All control units of a vending kiosk, about 5 kg in total and up to 125 mm deep, need one carrier that is wired on the bench and then hung on two steel posts; 200 are needed a year. From the front post's centreline, the posts' inner faces and the box's floor, the second post is 267 mm back, both take M4 screws at heights of 40 and 350 mm, and a separate cover encloses 17 to 547 mm back, 380 mm of height and 290 mm inwards. Three M4 screws, 57, 282 and 507 mm back and 16 mm up, hold the cover by its 1.5 mm side wall, 290 mm inwards. Twenty-three cables leave downwards in a row 25 mm from the posts' faces, 295 to 533 mm back, and three cables for door and lights leave through 16 mm holes 50 mm from them, at 42, 67 and 92 mm back; units take M4 screws, and a circuit board six M3. Some units run on 230 V, so the carrier is earthed through a ring terminal under an M4 screw.

Back and floor are made as one bent plate, so the units and the cable exits stay together when the wired set is lifted in. It is 2 mm DC01 sheet, which carries 5 kg easily and holds clinch nuts.

The back is 380 mm high and 522 mm long. A strip at its front edge runs on past the cover to reach the front post's screws. The floor reaches 288.5 mm inwards and ends in a 26 mm upturned lip, which stiffens it and takes the cover's screws.

Six units, and a rail on which the other five clip, are screwed on from the front into M4 clinch nuts, so nobody needs to reach behind the plate. Six pressed standoffs carry the board.

One slot of 250 × 24 mm passes all twenty-three cables, and can be lined with a single edge strip where separate holes would each need a grommet. The plate is laser-cut, bent, drilled for its nuts and powder coated. The face round the earth screw's hole, 235 mm back and 40 mm up, is masked from the powder, as a ring terminal on paint could leave the plate unearthed.

CAD program (build123d, mm):

```python
"""Box plate. The posts' inner faces lie at x = -450, the front post's centreline at y = -347 and the box's floor at z = 1500; +x is inwards, +y is back."""

import math
from build123d import *

X, Y, Z = Vector(1, 0, 0), Vector(0, 1, 0), Vector(0, 0, 1)
SIDES = (-1, 1)
CUT = Mode.SUBTRACT
CLEAR = {3: 3.4, 4: 4.5, 5: 5.5, 6: 6.6, 8: 9}  # ISO 273 medium
SKIN = 1.5
SHEET = 2
CLINCH = {3: 4.2, 4: 5.4}  # holes for the clinch nuts in sheet
WIDTH = 960
HALF = WIDTH / 2
TUBE = 30
INSIDE = HALF - TUBE
CABINET_FRONT = -362
FRONT_Y = CABINET_FRONT + TUBE / 2
BAY_Y = -100  # the second post's front face
MID_POST_D = 40
MID_POST_Y = BAY_Y + MID_POST_D / 2
BOX_X, BOX_Y, BOX_Z = (-INSIDE, -160), (-330, 200), (1500, 1880)
BOX_FACE = BOX_X[0] + SHEET
BOX_SCREWS = [(y, z) for y in (FRONT_Y, MID_POST_Y) for z in (1540, 1850)]
BOX_COVER_SCREWS = [(y, BOX_Z[0] + 16) for y in (-290, -65, 160)]
BOX_UNITS = {"Power supply": ((-207, 1812), (215, 115, 30)), "Ordering computer": ((15, 1815), (150, 100, 35)), "Inverter": ((148, 1795), (80, 145, 125)),
             "X driver": ((122, 1650), (34, 118, 76)), "Z driver": ((168, 1650), (34, 118, 76)), "Terminal strip": ((65, 1545), (256, 40, 40))}
DIN_AT, DIN_L = (-115, 1682), 400  # EN 60715 rail, 35 x 7.5
BOARD_AT = (-215, 1572)
BOARD_HOLES = [(x, s * 50) for x in (-85, 0, 85) for s in SIDES]
STANDOFFS = [(BOARD_AT[0] + y, BOARD_AT[1] + z) for y, z in BOARD_HOLES]
LANE_X, LANE_FIRST, LANE_PITCH, LANES = -425, -52, 12.5, 20  # the cables' places on their way down
LANE_SLOT_AT, LANE_SLOT = (LANE_X, LANE_FIRST + LANE_PITCH * (LANES - 1) / 2), (24, LANE_PITCH * LANES, 8)
DOOR_LEADS_X = -400
DOOR_LEADS_Y = (-305, -280, -255)


def at(axis, level, points):
    """Points given by their two other coordinates, at a level along an axis."""
    return [Vector(level, u, v) if axis.X else Vector(u, level, v) if axis.Y else Vector(u, v, level) for u, v in points]


def across(axis, level):
    """The sketch plane square to an axis; a sketch's x and y are the two other coordinates."""
    return Plane.YZ.offset(level) if axis.X else Plane.XZ.offset(-level) if axis.Y else Plane.XY.offset(level)


def facing(point, way, x=None):
    """A place whose z axis points that way."""
    return Plane(point, x_dir=x if x is not None else Y if way.X else X, z_dir=way).location


def block(xs, ys, zs, mode=Mode.ADD):
    with Locations((sum(xs) / 2, sum(ys) / 2, sum(zs) / 2)):
        Box(abs(xs[1] - xs[0]), abs(ys[1] - ys[0]), abs(zs[1] - zs[0]), mode=mode)


def rounds(points, way, diameter, length, mode=Mode.ADD):
    with Locations(*[facing(p, way) for p in points]):
        Cylinder(diameter / 2, length, align=(Align.CENTER, Align.CENTER, Align.MIN), mode=mode)


def holes(points, way, diameter, depth):
    rounds(points, way, diameter, depth, CUT)


def folded(axis, span, points, t, radius=None):
    """Folded sheet that runs along an axis. The points follow one face; the metal lies to their left (t > 0) or right."""
    radius = radius or (abs(t) if abs(t) < 3 else math.ceil(1.25 * abs(t)))
    face = [Vector(*p) for p in points]
    ways = [(b - a).normalized() for a, b in zip(face, face[1:])]
    lefts = [Vector(-w.Y, w.X) for w in ways]
    other = [p + (a + b) * t / (1 + a.dot(b)) for p, a, b in zip(face, lefts[:1] + lefts, lefts + lefts[-1:])]
    section = Face(Wire.make_polygon(face + other[::-1]))
    for p, q, a, b in zip(face[1:], other[1:], ways, ways[1:]):
        outer, inner = (p, q) if a.cross(b).Z * t > 0 else (q, p)
        for corner, r in ((inner, radius), (outer, radius + abs(t))):
            section = section.fillet_2d(r, [section.vertices().sort_by_distance(corner)[0]])
    extrude(across(axis, span[0]) * section, span[1] - span[0], dir=axis)


PLATE_EARTH = facing((BOX_FACE, -112, 1540), X, Z)


def unit_bolts(name):
    """Two screws from the front, on the unit's longer axis."""
    (y, z), (width, height, depth) = BOX_UNITS[name]
    return [(y + s * (width / 2 - 9), z) if width > height else (y, z + s * (height / 2 - 9)) for s in SIDES]


UNIT_SCREWS = [p for name in BOX_UNITS for p in unit_bolts(name)]
DIN_SCREWS = [(DIN_AT[0] + s * (DIN_L / 2 - 8), DIN_AT[1]) for s in SIDES]

low, top = BOX_Z
lip = BOX_X[1] - SKIN
with BuildPart() as plate:
    folded(Y, (BOX_Y[0] + 4, BOX_Y[1] - 4), [(BOX_X[0], top), (BOX_X[0], low), (lip, low), (lip, low + 26)], SHEET)
    block((BOX_X[0], BOX_FACE), (CABINET_FRONT + 3, BOX_Y[0] + 4), (low + 20, top))
    with BuildSketch(across(Z, low)), Locations(LANE_SLOT_AT):
        RectangleRounded(*LANE_SLOT)
    extrude(amount=SHEET, mode=CUT)
    holes([(DOOR_LEADS_X, y, low) for y in DOOR_LEADS_Y], Z, 16, SHEET)
    holes(at(X, BOX_X[0], BOX_SCREWS), X, CLEAR[4], SHEET)
    holes(at(X, BOX_FACE, UNIT_SCREWS + DIN_SCREWS) + [PLATE_EARTH.position], -X, CLINCH[4], SHEET)
    holes(at(X, BOX_X[0], STANDOFFS), X, CLINCH[3], SHEET)
    holes(at(X, lip, BOX_COVER_SCREWS), -X, CLINCH[4], SHEET)

result = plate.part
```
